Wanted: an insulator that carries two live M6 studs above an earthed steel rail, on a furnace heater. We use 2,850 a year.

From the block's centre, the studs stand at x ±12. They are hexagon-head screws, 35 mm long, with heads 10 mm across flats and 4 high, put in from below. The heads must not turn when nuts are tightened. Each stud carries up to 74 A, and the two may differ by 95 V. Metal plates 16 mm wide are clamped on them, centred on the studs and running along y.

The block sits on the flat rail and is fixed by two M4 screws from above at x ±29. Live metal must stay 8 mm from the rail, through air or over surfaces. An earthed cover is about 76 mm above the rail. The rail is welded to steel at up to 370 °C.

Steatite insulates well even at 370 °C and can be dry-pressed and fired at this number. Pressing along the height rules out threads and undercuts, so every step opens upward or downward.

The body is 44 x 20 mm and 28 high. From below, two hexagon pockets of 10.3 mm across flats hold the stud heads against turning. They are 16 mm deep, so a 4 mm head stays 12 mm above the rail. Another 12 mm of ceramic remains above it for the stud's fixing nut to clamp.

The plates leave 8 mm between them. A barrier 4 mm thick rises there to 50 mm, close to the studs' tops.

Ears 7 mm thick take the rail screws. Firing may change the 58 mm hole spacing by 1 %, or 0.3 mm at each screw. The 5 mm holes give an M4 screw 0.5 mm.

CAD program (CadQuery, mm):

```python
"""Terminal block."""

import math

import cadquery as cq

POLE_X = 12
BLOCK_L, BLOCK_W, BLOCK_H = 44, 20, 28
EAR_L, EAR_H, EAR_X, EAR_HOLE = 70, 7, 29, 5
BARRIER_T, BARRIER_H = 4, 50
POCKET_AF, POCKET_H = 10.3, 16  # holds a stud's head against turning, clear of the rail
M6_CLEAR = 6.6

block = (
    cq.Workplane("XZ")
    .polyline(
        [
            (-EAR_L / 2, 0),
            (EAR_L / 2, 0),
            (EAR_L / 2, EAR_H),
            (BLOCK_L / 2, EAR_H),
            (BLOCK_L / 2, BLOCK_H),
            (BARRIER_T / 2, BLOCK_H),
            (BARRIER_T / 2, BARRIER_H),
            (-BARRIER_T / 2, BARRIER_H),
            (-BARRIER_T / 2, BLOCK_H),
            (-BLOCK_L / 2, BLOCK_H),
            (-BLOCK_L / 2, EAR_H),
            (-EAR_L / 2, EAR_H),
        ]
    )
    .close()
    .extrude(BLOCK_W / 2, both=True)
    .edges("|Y")
    .edges("not <Z")
    .fillet(1)
)

result = (
    block.faces("<Z")
    .workplane(origin=(0, 0, 0))
    .pushPoints([(-POLE_X, 0), (POLE_X, 0)])
    .polygon(6, POCKET_AF / math.cos(math.pi / 6))
    .cutBlind(-POCKET_H)
    .pushPoints([(-POLE_X, 0), (POLE_X, 0)])
    .hole(M6_CLEAR)
    .pushPoints([(-EAR_X, 0), (EAR_X, 0)])
    .hole(EAR_HOLE)
)
```
